The frame is the backbone of a twelve-channel pipette head. Origin: head's axis, at the cones' ends; mm.

- Cylinders, 9 apart, facing front and back in turn: 7.6 shank, 6 waist at z 22.5 to 25.5, 12.5 barrel up to 54.5, standing 5.5 off the row.
- Piston rail: 108 × 19, 10 high, falling from x 21 to 5 beyond x 41. Its underside moves from z 55.5 to 74.5; stop it at both. A fork at one end, 14.2 wide inside and reaching x 57.7, must keep it from turning.
- Rail's guide tube: 7.96 across, on the axis, up to z 152.5 at its lowest. Keep the rail level.
- Swivel ring: bore 11.58 at z 141.5, widening downward 0.6° a side to 94.7. Its two sprung catches, with their tips at z 125, bend in to 5.64 from the axis. Above it a nut, M11 × 0.75, to 146.5.
- Two springs, 6.6 inside, at x ±48, z 87.
- Strip from below: 0.6 barbs at z 32, x ±58.

Load: 240 N up through the cones. Autoclaved at 121 °C. The sliding case leaves 117.5 × 27 inside. Pushed down, it must stop at z 90, on pegs inside the springs. 6,000 a year.

Pressing on tips bends the frame between its neck and its ends, and the autoclave heats it, so I take PPS with 40% glass. It is moulded as a plate for the cylinders, two posts and a beam under the neck.

The mould opens to front and back, and each half forms six seats. The cylinders' waists slide onto a 3 mm shelf from either face. The plate winds between the barrels and is at least 1.5 mm thick above z 27.7; just above the shelf, beside the shanks, it thins to 0.3 mm. Its top edge and the beam stop the rail, and one post guides the fork.

The beam is 10 mm high at the neck, with openings through it to avoid lumps. Taken as hinged at the posts, it carries 120 N × 57 mm there, on two 3 mm legs beside the bore: about 70 MPa. The bore's edge raises that some 1.9 times, to about 130, against roughly 180 for the material.

The neck's 8 mm bore is reamed after moulding. With 0.04 mm of play over 62 mm, the rail tilts by no more than 0.03 mm at the outer pistons.

CAD program (CadQuery, mm):

```python
"""Frame. A fluted plate for the cylinders, two posts, and a trussed beam under the neck. Plate and beam stop the piston rail."""

from math import radians, tan
import cadquery as cq

DRAFT = 0.6
PLAY = 0.2
SLOPE = tan(radians(DRAFT))
CHANNELS, PITCH = 12, 9  # pitch 9, a row of a 96-well plate
SHANK_D = 7.6
BARREL_D = 12.5
OFFSET = 5.5
WAIST_D = 6
SHELF_Z = 22.5
BARREL_Z = 25.5
BORE_Z = 27.5
STROKE = 16.5
BLOW_OUT = 2.5
RAIL_Z = 58
RAIL_H = 10
CHANNEL_AT = [((k - (CHANNELS - 1) / 2) * PITCH, 180 * (k % 2)) for k in range(CHANNELS)]
POST_IN, POST_OUT, FRAME_Y, CHORD = 56, 58.5, 7, 2.5
HAUNCH, HAUNCH_X = 4.5, (21, 41)  # the beam deepens toward its posts as the rail's rib falls
BEAM_Z = RAIL_Z + RAIL_H + STROKE
CATCH_Z = 32
NECK_D = 11.5
NECK_BORE = 8
THREAD_D = 11
RING_Z = 94.5
RING_TOP = 141.5
LEDGE_Z = 148.5
WAVE_H = 0.8
NUT_TOP = LEDGE_Z - WAVE_H
NECK_TOP = NUT_TOP - 1.2
LUG_Z = 125
LUG_ROOT = 138.2
SPRING_X = 48
SPRING_Z = BEAM_Z + CHORD
PEG_H = 3


def pair(x, y=0):
    return [(-x, y), (x, y)]


def mirrored(half):
    return [*half, *[(-x, y) for x, y in reversed(half)]]


def outline(points):
    """A closed polygon of (x, z) on the XZ plane."""
    return cq.Wire.makePolygon([(x, 0, z) for x, z in points], close=True)


def drafted(wire, depth, slope=SLOPE):
    """A wire on the XZ plane, extruded toward -Y with sharp corners. It narrows by slope, or widens if that is negative."""
    end = wire.offset2D(-depth * slope, "intersection")[0].moved(cq.Location((0, -depth, 0)))
    return cq.Workplane(obj=cq.Solid.makeLoft([wire, end], True))


def channel_seat():
    """The room that one cylinder takes in the frame, open to its face."""
    seat = cq.Workplane("XY", origin=(0, OFFSET, BARREL_Z)).circle((BARREL_D + PLAY) / 2).extrude(RAIL_Z - BARREL_Z)
    for d, start in ((WAIST_D + PLAY, SHELF_Z - 1), (SHANK_D + PLAY, BARREL_Z)):
        slot = (
            cq.Workplane("XY", origin=(0, 0, start))
            .moveTo(d / 2, 0)
            .lineTo(d / 2 + 0.2, 10)
            .lineTo(-d / 2 - 0.2, 10)
            .lineTo(-d / 2, 0)
            .threePointArc((0, -d / 2), (d / 2, 0))
            .close()
            .extrude(BORE_Z + PLAY - start)
        )
        seat = seat.union(slot)
    return seat


def flared(d, z):
    """The radius at z of the neck's taper, which is d across at the swivel ring's top."""
    return d / 2 + SLOPE * (RING_TOP - z)


inner, outer = HAUNCH_X

# half of the frame, from its middle plane to one face
frame = drafted(
    outline(mirrored([(POST_OUT, SHELF_Z), (POST_OUT, CATCH_Z - PLAY), (POST_OUT - 0.8, CATCH_Z - PLAY), (POST_OUT - 0.8, CATCH_Z + 3), (POST_OUT, CATCH_Z + 3),
                      (POST_OUT, SPRING_Z), (SPRING_X - 4, SPRING_Z), (SPRING_X - 7, RING_Z - 3), (10, RING_Z)])),
    FRAME_Y,
)
window = outline(mirrored([(POST_IN, BARREL_Z), (POST_IN, BEAM_Z - HAUNCH), (outer, BEAM_Z - HAUNCH), (inner, BEAM_Z)]))
window = window.fillet2D(2, cq.Workplane(obj=window).vertices(">>Z[1]").vals())
frame = frame.cut(drafted(window, FRAME_Y, -SLOPE))
for x, rise, height in ((10, 2.3, 4.6), (17.5, 2, 4), (25, 1.5, 3.8), (32, 0, 4.6), (39, -1.5, 4), (46.5, -3.5, 2), (53.5, -3.5, 2)):
    openings = cq.Workplane("XZ").pushPoints(pair(x, SPRING_Z + rise)).rect(4.6 - 1.8, height - 1.8).offset2D(0.9)
    for opening in openings.vals():
        frame = frame.cut(drafted(opening, FRAME_Y, -SLOPE))

frame = frame.union(drafted(outline(mirrored([(POST_IN + 1, BARREL_Z - 1), (POST_IN + 1, RAIL_Z - BLOW_OUT)])), 3))
for peg in cq.Workplane("XZ").pushPoints(pair(SPRING_X, SPRING_Z + PEG_H - 2)).rect(2, 4).vals():  # spring pegs
    frame = frame.union(drafted(peg, 3))

frame = frame.mirror("XZ", union=True)

seat = channel_seat()
for x, turn in CHANNEL_AT:
    frame = frame.cut(seat.rotate((0, 0, 0), (0, 0, 1), turn).translate((x, 0, 0)))

root, crest = flared(NECK_D, RING_Z), THREAD_D / 2
waist = [(flared(NECK_D, z) - depth, z) for z, depth in ((LUG_Z - 3, 0), (LUG_Z - 1, 0.35), (LUG_ROOT - 3, 0))]  # room behind the catches
neck = (
    cq.Workplane("XZ")
    .polyline([(0, BEAM_Z + 1), (root, BEAM_Z + 1), (root, RING_Z), *waist, (NECK_D / 2, RING_TOP - PLAY), (crest, RING_TOP), (crest, NECK_TOP), (0, NECK_TOP)])  # M11 x 0.75
    .close()
    .revolve(360, (0, 0, 0), (0, 1, 0))
)
bore = cq.Workplane("XY", origin=(0, 0, BEAM_Z - 1)).circle(NECK_BORE / 2).extrude(NECK_TOP - BEAM_Z + 1)
frame = frame.union(neck).cut(bore)

result = frame
```
